Needed: the sun gear for the last and most heavily loaded stage of a planetary gearbox. z = 0 is the outer face of a thrust plate that the gear holds against its carrier.

- Three planets of 24 teeth, module 1.25, 20°, run 30 mm from the axis, between z = 1.7 and 21.8.
- The output disc's face is at z = 22.3 and turns at another speed.
- The plate is 0.8 mm thick with a 30.5 mm bore.
- Behind it is the driving carrier, 7 mm thick, with a 24-tooth splined bore of the same module, 28.4 mm inside and 30 mm at its roots. Nothing may stand out of the carrier's back.
- The gear must sit in the carrier without play, centred by it.
- Torque is 65 Nm, 130 in an emergency stop, for 20,000 hours in grease.
- 1,500 a year, at the lowest cost that carries the load.

The planets and the centre distance fix the teeth at 24, so the work is in strength and in joining the gear to its carrier. Each planet pushes with 65 / (3 x 0.015) = 1,444 N. Over 20 mm of contact that gives 474 x √(1,444 / (20 x 30) x 2) = 1,040 MPa, which calls for a hard case: 16MnCr5, turned, hobbed and case-hardened, flanks left as hobbed to save the cost of grinding.

The carrier's spline has the same tooth count and module, so I run the hob through the whole length. The shank is the same teeth cut down to 30.03 mm and ground, 0.03 tight in the carrier. One cut makes gear and spline in line with each other.

The step up to the full 32.5 mm teeth is the shoulder that traps the plate. The gear part is 21.8 mm long, covering the planets and stopping 0.5 mm short of the output disc. The shank is 7.3 mm, ending 0.5 mm inside the carrier.

CAD program (build123d, mm):

```python
"""Output sun."""

import math
from build123d import *

ADAPTER_L, REAR_L, RING_L, FRONT_L = 50, 16.5, 98, 31
PILOT_L = 4
EDGE = 0.5
X_REAR = ADAPTER_L
X_RING = X_REAR + REAR_L
X_FRONT = X_RING + RING_L
X_FACE = X_FRONT + FRONT_L
PRESS = 0.045
SPLINE_PRESS = 0.03  # this sun's shank, ground, in the carrier's broached spline
X_MOTOR_SHAFT_END = 60
CONE_W = 18
RIB_W = 5
SHAFT_CLIP_T = 1.5
SHIM_T = 1
SEAL_W = 7
X_SEAL = X_FACE + PILOT_L - SEAL_W
X_OUTPUT_CLIP = X_SEAL - SHAFT_CLIP_T
X_OUTER_BEARING = X_OUTPUT_CLIP - SHIM_T - CONE_W
X_RIB = X_OUTER_BEARING - RIB_W
X_INNER_BEARING = X_RIB - CONE_W
MODULE, PRESSURE_ANGLE = 1.25, 20
SUN_TEETH = (18, 24, 24)
FACE_W = (10, 10, 20)  # the planets' widths, stage by stage; at 65 N m this sun's flanks bear about 1,040 MPa
THINNING = 0.03
PLANET_PLAY, STAGE_FLOAT = 0.15, 0.15  # a planet's end play under its pin's head; from the heads to the thrust plate
PIN_HEAD_T = 1.5
WASHER_T = 0.5
PLATE_T = 0.8
CARRIER_T = 7
OUTPUT_DISC_T = 15
DISC_GAP = 0.5
SPLINE_D = 30
SUN_SHANK_D = 14
SUN_GAP = 0.5  # a sun's teeth end this far from the next carrier, and its spline this far inside its own
STAGES = range(len(SUN_TEETH))
RACE_L = [w + WASHER_T + PLANET_PLAY for w in FACE_W]
STACK = [race + PIN_HEAD_T + STAGE_FLOAT + PLATE_T for race in RACE_L]  # from a carrier back to the face behind its thrust plate
SPLINE_L = PLATE_T + CARRIER_T - SUN_GAP
X_DISC = X_INNER_BEARING - DISC_GAP - OUTPUT_DISC_T
X_CARRIER = [X_DISC - sum(stack + CARRIER_T for stack in STACK[s + 1:]) for s in STAGES]
X_PLATE = [x - s for x, s in zip(X_CARRIER, STACK)]
X_HUB_END = 69
SUN_SHANK_L = X_HUB_END - X_MOTOR_SHAFT_END
X_SUN = [X_HUB_END, X_PLATE[1] + PLATE_T, X_PLATE[2] + PLATE_T]
SUN_W = [c - SUN_GAP - x for c, x in zip(X_CARRIER, X_SUN)]


def polar(radius, degrees):
    return radius * math.cos(math.radians(degrees)), radius * math.sin(math.radians(degrees))


def chamfered(corners):
    """(diameter, z) corners; a third number is the chamfer at that corner."""
    points = []
    for k, (d, z, *size) in enumerate(corners):
        if not size:
            points.append((d, z))
            continue
        for other in (corners[k - 1], corners[(k + 1) % len(corners)]):
            share = size[0] / math.hypot((other[0] - d) / 2, other[1] - z)
            points.append((d + (other[0] - d) * share, z + (other[1] - z) * share))
    return points


def half_section(corners):
    """The sketch that a turned piece is revolved from."""
    with BuildSketch(Plane.XZ) as sketch:
        with BuildLine():
            Polyline(*[(d / 2, z) for d, z in chamfered(corners)], close=True)
        make_face()
    return sketch.sketch


def tip_d(teeth):
    return MODULE * (teeth + 2)


def tooth_flank(teeth, foot_d, top_d, thinning, steps=5):
    """(radius, half the tooth's angle) up an involute flank."""
    alpha = math.radians(PRESSURE_ANGLE)
    base_d = MODULE * teeth * math.cos(alpha)
    half = (math.pi * MODULE / 2 - thinning) / (MODULE * teeth) + math.tan(alpha) - alpha
    diameters = [foot_d + (top_d - foot_d) * k / steps for k in range(steps + 1)]
    rolls = [math.acos(min(base_d / d, 1)) for d in diameters]
    return [(d / 2, math.degrees(half - math.tan(a) + a)) for d, a in zip(diameters, rolls)]


def toothed(teeth, flank, root_d, crest_d, phase=0):
    """A wheel's outline: flanks joined by arcs through the roots and crests."""
    (foot_r, foot), (top_r, top), step = flank[0], flank[-1], 360 / teeth
    with BuildSketch() as sketch:
        with BuildLine():
            for a in (phase + k * step for k in range(teeth)):
                Spline(*[polar(r, a - half) for r, half in flank])
                ThreePointArc(polar(top_r, a - top), polar(crest_d / 2, a), polar(top_r, a + top))
                Spline(*[polar(r, a + half) for r, half in reversed(flank)])
                ThreePointArc(polar(foot_r, a + foot), polar(root_d / 2, a + step / 2), polar(foot_r, a + step - foot))
        make_face()
    return sketch.sketch


def spur_outline(teeth, thinning):
    root_d = MODULE * (teeth - 2.5)
    return toothed(teeth, tooth_flank(teeth, root_d + 0.8 * MODULE, tip_d(teeth), thinning), root_d, tip_d(teeth))


def sun_blank(stage):
    """Corners of a sun before its teeth are cut; z = 0 is the shoulder that it is pressed home to."""
    shank_d, shank_l = (SPLINE_D + SPLINE_PRESS, SPLINE_L) if stage else (SUN_SHANK_D + PRESS, SUN_SHANK_L)
    top = tip_d(SUN_TEETH[stage])
    return [(0, -shank_l), (shank_d, -shank_l, EDGE), (shank_d, 0), (top, 0), (top, SUN_W[stage], EDGE), (0, SUN_W[stage])]


blank = sun_blank(2)
teeth = SUN_TEETH[2]
thinning = THINNING

with BuildPart() as wheel:
    revolve(half_section(blank), Axis.Z)
    extrude(spur_outline(teeth, thinning), amount=RING_L, both=True, mode=Mode.INTERSECT)

result = wheel.part
```
